Datum: robot's centre; x forward, y left, z above the floor.

- Closes the back of the tower between its deck and the removable rear cover, so that the cover comes off alone.
- Tower: rear face x −290, sides y ±170, rear corners 52 mm radius.
- At x −238 the deck's edge is at z 1,251 and the rear cover's top edge at z 1,184. Both rise 7.3° toward the rear. The deck's rear edge is at x −282.7, and its corners have 57 mm radius.
- Side skins end at x −233.6.
- A handle rail stands off behind it on four M5 studs, at y ±35 and ±104, z 1,204. The studs, 8 mm long on hexagon spacers 8 mm across flats, run into a metal tab whose rear face is at x −287 and which spans y ±114. The tab is aluminium; its holes are 6.4 mm wide at that face, with nuts pressed in from the front.
- Hands pull the rail; disinfectant runs down the band.
- 200 a year.

The band curves only round the two upright corners, so it needs no mould. I rout it from ABS sheet, since a laser would melt the edges and drive off poisonous fumes, and bend it hot over a form.

Its sloping edges are cut in the flat. In height they keep 0.8 mm to the deck and 0.4 mm to the rear cover, which leaves a band about 66 mm high. Its ends run a little past the corners and stop 0.8 mm short of the side skins.

The band closes the tower at the top only if the deck covers its edge. With the deck's rear edge at x −282.7, a slot of 4.3 mm lies open ahead of the band's inner face, and up to 5.6 mm in the corners. The metal tab backs the slot along the middle, but the corners stand open, and disinfectant off the deck can run in. As the deck is now, the band does not close the tower, so before the band is made I ask the deck's designer to bring its rear edge 7 mm further back, to x −289.7, with rear corners of 52 mm radius. The deck then covers the band's edge to within about 1 mm of the outer face, and only the seam of 0.8 mm in height is left.

The sheet is 3 mm thick, just the distance from the tower's rear face to the metal tab. The pull on the rail goes through the studs into the metal, and the clamping must do so too. A stud tightened to 2 N m clamps with about 2,000 N, and on bare ABS its spacer would bear on only 32 mm² round a 5.5 mm hole. That is 63 MPa, and ABS yields at about 40 MPa. It would creep until the rail worked loose, and disinfectant could crack it at the holes. So each stud passes through a flanged brass sleeve, 9 mm outside, 5.2 mm inside and 3 mm long in all, with a flange of 12 x 1 mm, and the spacers clamp metal only. Each sleeve bears on 31 mm² of the tab round its 6.4 mm hole, at 64 MPa, which the aluminium stands; a 7 mm sleeve would sink into the hole.

The flanges lie in seats 12.5 mm wide, routed 1.1 mm deep into the band's outer face. On top of the face they would push the rail 1 mm back and draw the 8 mm studs 1 mm out of their nuts. The seats leave 1.9 mm of ABS where the sleeves are 2 mm long, so the flanges hold the band but don't squeeze it. I bed the sleeves in neutral-cure silicone, which takes up that play and keeps disinfectant out.

The four holes are 9.5 mm for the 9 mm sleeves, which leaves some play for the spread of a hot bend. With the studs and their sleeves holding it, the band needs no other fixings, and it stays in place when the cover is taken off.

The model, in CadQuery:

```python
"""Rear top band."""

import math
import cadquery as cq

WALL = 3  # formed and hot-bent ABS
SEAM = 0.4  # between two covers
TOWER = (-290, 279, 170, 62)
REAR_R = 52
REAR_SEAM = -234
REAR_BEND = TOWER[0] + REAR_R
COVER_TOP = 1184
DECK_Z = 1220.5
DECK_TILT = 7.3
HEAD_TOP = 1398
DECK_RATE = math.tan(math.radians(DECK_TILT))
BOW_BOLTS = (-104, -35, 35, 104)
BOW_BOLT_Z = 1204
SLEEVE_HOLE = 9.5  # for flanged brass sleeves 9 x 5.2, 3 long in all, which take the spacers' clamping
SLEEVE_SEAT = (12.5, 1.1)  # width and depth; sinks their flanges of 12 x 1


def deck_at(x):
    return DECK_Z - DECK_RATE * x


def rear_corner(x, y, radius, t, low, high, lead):
    """The right half of a band round a rear corner whose centre is (x, -y), on to the centre line.
    low and high are its edges' heights where the corner starts; lead is a straight ahead of the corner."""
    mid = radius + t / 2
    tall = high - low

    def middle(angle):
        return (low + high) / 2 + DECK_RATE * mid * math.sin(math.radians(angle))

    sections = []
    for angle in range(-10, 101, 10):
        s, c = math.sin(math.radians(angle)), math.cos(math.radians(angle))
        plane = cq.Plane(origin=(x, -y, 0), xDir=(-s, -c, 0), normal=(-c, s, 0))
        sections.append(cq.Workplane(plane).center(mid, middle(angle)).rect(t + 6, tall).val())
    sloped = cq.Workplane(obj=cq.Solid.makeLoft(sections))

    quarter = (
        cq.Workplane("XY", origin=(x, -y, 0))
        .circle(radius + t)
        .circle(radius)
        .extrude(HEAD_TOP)
        .intersect(
            cq.Workplane("XY")
            .box(200, 200, HEAD_TOP, centered=False)
            .translate((x - 200, -y - 200, 0))
        )
    )

    back = cq.Workplane("XY").box(t, y, tall).translate((x - mid, -y / 2, middle(90)))

    drop = DECK_RATE * lead
    ahead = (
        cq.Workplane("XZ", origin=(0, -y - radius, 0))
        .polyline([(x, low), (x + lead, low - drop), (x + lead, high - drop), (x, high)])
        .close()
        .extrude(t)
    )
    return sloped.intersect(quarter).union(back).union(ahead)


def holes(d, depth):
    return (
        cq.Workplane("YZ", origin=(TOWER[0], 0, 0))
        .pushPoints([(y, BOW_BOLT_Z) for y in BOW_BOLTS])
        .circle(d / 2)
        .extrude(depth)
    )


band = rear_corner(
    REAR_BEND,
    TOWER[2] - REAR_R,
    REAR_R - WALL,
    WALL,
    COVER_TOP + SEAM,
    deck_at(REAR_BEND) - 2 * SEAM,
    REAR_SEAM - SEAM - REAR_BEND,
).mirror("XZ", union=True)

result = band.cut(holes(SLEEVE_HOLE, 12)).cut(holes(*SLEEVE_SEAT))
```
